The hub of a robot's upper arm is open at the back, so that its mounting screws can be reached. The opening has to be closed.

- Hub: 90 mm across at its back face. Bore 80 mm, 8 mm deep; behind that the hollow is 77 mm across. The bore may be given a turned recess if the design needs one.
- The hub turns quickly back and forth about its own axis, up to 580°/s. Nothing pulls on the cap in service.
- It is removed a few times in the robot's life, without marking the painted hub and without loose screws over food packs.
- The outer face is in view, at head height during cleaning.
- Dry hall, 40 °C, dust protection IP40.
- Quantity: 450 a year.

No loose screws and no real load point to a snap fit. Acetal springs well and turns cleanly from bar, and 450 a year don't pay for a mould.

The cap is an 86 mm disc, 3 mm thick, with a 1.5 mm chamfer on the visible edge. A ring of 79.9 mm behind it centres the cap in the 80 mm bore. Two milled cuts, 46 mm wide and at right angles, leave four lugs of that ring, each 1.2 mm thick and 7 mm long.

A bead on each lug stands 0.3 mm outside the bore and drops into a turned groove. The hub needs that groove 80.7 mm across and 1.5 mm wide, from 5.5 to 7 mm in from its back face. Going in, a lug strains about 1.5 × 1.2 × 0.3 / 6.25² = 1.4%, which acetal takes repeatedly. Both flanks of the bead are ramps, so the cap also comes out again.

A notch 1.2 mm deep under the rim takes a flat blade. It should be a plastic one, since it bears on the hub's face.

The part in CadQuery (millimetres):

```python
"""Hub cap."""

import cadquery as cq

BARB, BEAD_H, BEAD_RAMP = 0.3, 1.5, 0.6  # the snap bead on each lug; both flanks are 30 degree ramps, so that the cap can be prised out again


def bead(barrel, bore, z):
    """Corners (diameter, z) of a snap bead on a barrel, from z upward."""
    return [(barrel, z), (bore + 2 * BARB, z + BEAD_RAMP), (bore + 2 * BARB, z + BEAD_H - BEAD_RAMP), (barrel, z + BEAD_H)]


HUB_D = 92
HUB_BORE = 80
CAP_RING, CAP_WALL, CAP_H, CAP_CUT = HUB_BORE - 0.1, 1.2, 7, 46  # two cuts across the ring leave four snap lugs, which hold 60 N
CAP_D = HUB_D - 6
PRY_W, PRY_R, PRY_H = 8, 2.5, 1.2  # a notch under the rim, below, takes a flat plastic blade
CAP_SECTION = [(0, -3), (CAP_D, -3), (CAP_D, 0), (CAP_RING, 0), *bead(CAP_RING, HUB_BORE, CAP_H - BEAD_H), (CAP_RING - 2 * CAP_WALL, CAP_H), (CAP_RING - 2 * CAP_WALL, 0), (0, 0)]

notch = (
    cq.Workplane("XY")
    .center(0, -CAP_D / 2)
    .slot2D(PRY_W + 2 * PRY_R, 2 * PRY_R)
    .extrude(-PRY_H)
)

cap = (
    cq.Workplane("XZ")
    .polyline([(d / 2, z) for d, z in CAP_SECTION])
    .close()
    .revolve(360, (0, 0, 0), (0, 1, 0))
    .faces("<Z")
    .edges()
    .chamfer(1.5)
    .cut(cq.Workplane("XY").box(HUB_D, CAP_CUT, CAP_H, centered=(True, True, False)))
    .cut(cq.Workplane("XY").box(CAP_CUT, HUB_D, CAP_H, centered=(True, True, False)))
    .cut(notch)
)

result = cap
```
